Full flow of each pump unit is set by a screw from outside, and this part stands between that screw and the servo piston. It also has to keep the servo's oil in, because the screw's thread leads to the open air.

It sits in a 48.00 mm bore in the iron casing, whose mouth has a 1.2 mm deep lead-in at 30 degrees. The valve block's flat face closes the mouth. Through it, on the bore's axis, comes an M20 set screw, ISO 4026, with a flat end 15 mm across. The piston's 45 mm face must come to rest 16 mm inside the mouth, and the screw needs about 2 mm for adjustment outward.

Oil on the piston's side reaches 343 bar and falls to drain pressure many times an hour. With that side drained, the piston arrives with up to 16.8 kN. Mineral oil, -20 to 95 °C. Quantity: 3,000 a year.

A separate disc lets the screw turn while the seal only slides. It is turned from C45 bar, 47.92 mm across and 14 mm long, which leaves the 2 mm for adjustment. Chamfers of 1 mm ease it into the bore.

Oil presses it on the screw with 1,810 mm² × 34.3 MPa = 62 kN. Over the screw's 15 mm end that is 62,000 / 177 = 350 MPa. C45 bears that without hardening: the steel round so small a contact supports it, and it dents only near its tensile strength, about 580 MPa. The piston's 16.8 kN is far less.

One groove, 43.3 mm in diameter and 5.45 mm wide, takes a 3 mm O-ring and a 1.4 mm PTFE back-up ring. The back-up ring lies on the screw's side, away from the pressure. Without it, 343 bar would force the rubber into the gap round the disc, which can be 0.08 mm on one side. A little over 3 mm of full diameter remains on each side of the groove to guide the disc.

The model, in build123d:

```python
"""Large stopper. z runs from its end on the screw, 2 mm inside the bore's mouth, toward the piston."""

from collections import namedtuple
from math import radians, tan
from build123d import *

BARREL_D = 204
LEAD_IN = 1.2
LEAD_ANGLE = 30
POINT, GUN_POINT = 0.5 / tan(radians(70)), 0.3  # length of a 140 degree drill's point and of a gun drill's, in diameters
PITCH_R = 52
LARGE_ROOM_D = 48
STOPPER_LENGTH = 14
LARGE_RING = (43, 3)
SQUEEZED, GROOVE_WIDTH = 0.78, 1.35
OUT = (1, 0, 0)
STANDING = (Align.CENTER, Align.CENTER, Align.MIN)
SIDES = {"X": Plane.YZ, "Y": Plane.ZX, "Z": Plane.XY}
Turned = namedtuple("Turned", "outside inside grooves", defaults=((), ()))
Gland = namedtuple("Gland", "places way ring")  # an O-ring's groove in a face
Pocket = namedtuple("Pocket", "side floor corners tool island floor_r", defaults=(0, 0))
Facing = namedtuple("Facing", "side floor")
Spigot = namedtuple("Spigot", "side floor d")  # a face round a spigot centred on the plane's origin
Kidneys = namedtuple("Kidneys", "side floor arcs width tool floor_r", defaults=(0,))  # slots along a circle of radius PITCH_R


def mouth_d(d):
    return d + 2 * LEAD_IN * tan(radians(LEAD_ANGLE))


def gland_sizes(ring):
    """Inner and outer diameter and depth of a groove in a face."""
    return ring[0], ring[0] + 2 * GROOVE_WIDTH * ring[1], SQUEEZED * ring[1]


def ring_groove(bore, z, ring):
    """The groove in a plug that seals in a bore."""
    half = GROOVE_WIDTH * ring[1] / 2
    return bore - 2 * SQUEEZED * ring[1], z - half, z + half


def land(d, start, end, edge=0.5):
    """A diameter with a chamfer at each end."""
    return [(d - 2 * edge, start), (d, start + edge), (d, end - edge), (d - 2 * edge, end)]


def facing(at, way):
    """A place with its z along way."""
    return Plane(origin=at, z_dir=way, x_dir=(-way[1] / way[0], 1, 0) if way[0] else OUT).location


def outline(corners):
    """Sketches a polygon with rounded corners."""
    with BuildSketch() as sketch:
        with BuildLine():
            Polyline([c[:2] for c in corners], close=True)
        make_face()
        for u, v, *radius in corners:
            if any(radius):
                fillet(sketch.vertices().sort_by_distance((u, v, 0))[0], radius[0])
    add(sketch.sketch)


def turn(shape):
    """Revolves a turned outline about z, less its grooves."""
    ends = [(0, shape.outside[0][1]), (0, shape.outside[-1][1])]
    runs = [[(d / 2, *rest) for d, *rest in run] for run in (shape.outside, shape.inside or ends)]
    with BuildSketch(Plane.XZ) as section:
        with BuildLine():
            for run in runs:
                for a, b in zip(run, run[1:]):
                    if len(b) == 3:
                        RadiusArc(a[:2], b[:2], -b[2])
                    else:
                        Line(a[:2], b)
            for end in (0, -1):
                Line(runs[0][end][:2], runs[1][end][:2])
        make_face()
        for d, start, end in shape.grooves:
            with Locations((d / 2, start)):
                Rectangle(d, end - start, align=Align.MIN, mode=Mode.SUBTRACT)
    revolve(section.sketch, Axis.Z)


def sketch_floor(cut):
    if isinstance(cut, Kidneys):
        for first, last in cut.arcs:
            with BuildLine(mode=Mode.PRIVATE) as path:
                CenterArc((0, 0), PITCH_R, first, last - first)
            SlotArc(path.wire(), cut.width)
    elif isinstance(cut, Spigot):
        Circle(BARREL_D)
        Circle(cut.d / 2, mode=Mode.SUBTRACT)
    else:
        outline(cut.corners)
        if cut.island:
            Circle(cut.island / 2, mode=Mode.SUBTRACT)


def recess(cut):
    """What is cut away above a floor."""
    plane = SIDES[cut.side[1]].offset(cut.floor)
    with BuildPart() as room:
        with BuildSketch(plane) as floor:
            sketch_floor(cut)
        extrude(floor.sketch, 200 if "+" in cut.side else -200)
        if getattr(cut, "floor_r", 0):
            fillet(room.faces().filter_by(plane).sort_by_distance(plane.origin)[0].edges(), cut.floor_r)
    return room.part


def machine(features):
    """Cuts a table of faces, pockets, glands and holes."""
    for cut in features.values():
        if isinstance(cut, Facing):
            split(bisect_by=SIDES[cut.side[1]].offset(cut.floor), keep=Keep.BOTTOM if "+" in cut.side else Keep.TOP)
        elif isinstance(cut, (Pocket, Spigot, Kidneys)):
            add(recess(cut), mode=Mode.SUBTRACT)
        elif isinstance(cut, Gland):
            inner, outer, depth = gland_sizes(cut.ring)
            with BuildSketch(*[facing(at, cut.way) for at in cut.places]) as mouth:
                Circle(outer / 2)
                Circle(inner / 2, mode=Mode.SUBTRACT)
            extrude(mouth.sketch, depth, mode=Mode.SUBTRACT)
        else:
            with Locations(*[facing(at, cut.way) for at in cut.places]):
                Cylinder(cut.d / 2, cut.depth, align=STANDING, mode=Mode.SUBTRACT)
                if cut.kind in ("drill", "gun", "tap"):
                    add(drill_shape(core_d(cut), core_depth(cut), GUN_POINT if cut.kind == "gun" else POINT), mode=Mode.SUBTRACT)
                elif cut.kind == "lead":
                    Cone(mouth_d(cut.d) / 2, cut.d / 2, cut.depth, align=STANDING, mode=Mode.SUBTRACT)


def drill_shape(d, depth, point):
    return Solid.make_cylinder(d / 2, depth) + Solid.make_cone(d / 2, 0, point * d, Plane.XY.offset(depth))


def core_d(hole):
    return round(hole.d - hole.pitch, 1)


def core_depth(hole):
    return hole.depth + 2 * hole.pitch


STOPPER_RING_Z, BACKUP_WIDTH = 7.5, 1.4


def stopper(bore, ring):
    """Its groove takes an O-ring and, on the screw's side, a back-up ring."""
    d, start, end = ring_groove(bore, STOPPER_RING_Z, ring)
    return Turned(land(bore - 0.08, 0, STOPPER_LENGTH, 1), (), [(d, start - BACKUP_WIDTH, end)])


LARGE_STOPPER = stopper(LARGE_ROOM_D, LARGE_RING)
shape = LARGE_STOPPER
features = {}

with BuildPart() as piece:
    turn(shape)
    machine(features)

result = piece.part
```
